Four of these clamp a motor's rear bracket and frame to its front bracket, so 80,000 a year. Measure from the joint between front bracket and frame.

The front bracket is aluminium with M3 x 0.5 threads, 7.5 mm of full thread in a 9 mm hole. The bolt runs back through 3.4 mm holes. Its head seats 76.8 mm behind the joint, in a counterbore 6 mm wide and 3.2 mm deep. A gasket lies over that counterbore, so nothing may stand out of it.

Together the four must hold:
- 163 N pulling the brackets apart: 74 N shaft thrust and 89 N bearing preload
- 96 N sideways, 79 mm behind the joint
- 3.8 N m of motor torque, by friction between faces that touch at about 29 mm radius

The motor warms and cools with every shift.

The length is 83 mm under the head: 76.8 mm to the joint and 6.2 mm, two diameters, in the aluminium thread. The tip stays 1.3 mm short of the end of that thread.

At 80,000 a year the bolt is headed from 23MnB4 wire, its thread rolled, then hardened to class 8.8. The shank is 2.7 mm, about the pitch diameter, because rolling raises the crests from there to 3 mm. The thread is 12 mm long, so it cannot run out before the head seats.

I estimate 0.7 N m of tightening, still to be tested. That gives 0.7 / (0.2 x 0.003) = 1,170 N a bolt, or 1,170 / 5.0 = 234 MPa in the thread, against a yield of 640. With friction of 0.1 the joint holds 4 x 1,170 x 0.1 x 0.029 = 13.6 N m, over three times the motor's torque.

Warmth tightens the bolts, as aluminium grows more than steel. At 90 C, 70 above assembly, that adds about 0.000011 x 70 x 205,000 = 158 MPa in the shank, or 900 N a bolt. The thread then carries 2,070 / 5.0 = 414 MPa, still below yield. Medium-strength thread lock keeps the bolts from turning as this load comes and goes.

The head is 5.5 mm wide and 3 mm high, so it lies 0.2 mm below the gasket. A 2.5 mm hexagon socket needs no room beside it.

The part in OpenSCAD (millimetres):

```openscad
// Tie bolt. z = 0 is the underside of the head, 76.8 mm behind the joint; the tip points forward, to -z.

$fn = 96;

// M3
TIE_L = 83;
TIE_THREAD = 12;
TIE_THREAD_D = 3;
TIE_SHANK = 2.7;
TIE_HEAD_D = 5.5;
TIE_HEAD_H = 3;
TIE_KEY = 2.5;  // across flats
TIE_SOCKET = 1.6;

eps = 0.01;

module hex_socket() {
    translate([0, 0, TIE_HEAD_H - TIE_SOCKET])
        cylinder(h = TIE_SOCKET + eps, r = TIE_KEY / 2 / cos(30), $fn = 6);
}

module bolt() {
    difference() {
        union() {
            cylinder(h = TIE_HEAD_H, d = TIE_HEAD_D);
            translate([0, 0, -TIE_L])
                cylinder(h = TIE_L + eps, d = TIE_SHANK);
            translate([0, 0, -TIE_L])
                cylinder(h = TIE_THREAD, d = TIE_THREAD_D);
        }
        hex_socket();
    }
}

bolt();
```
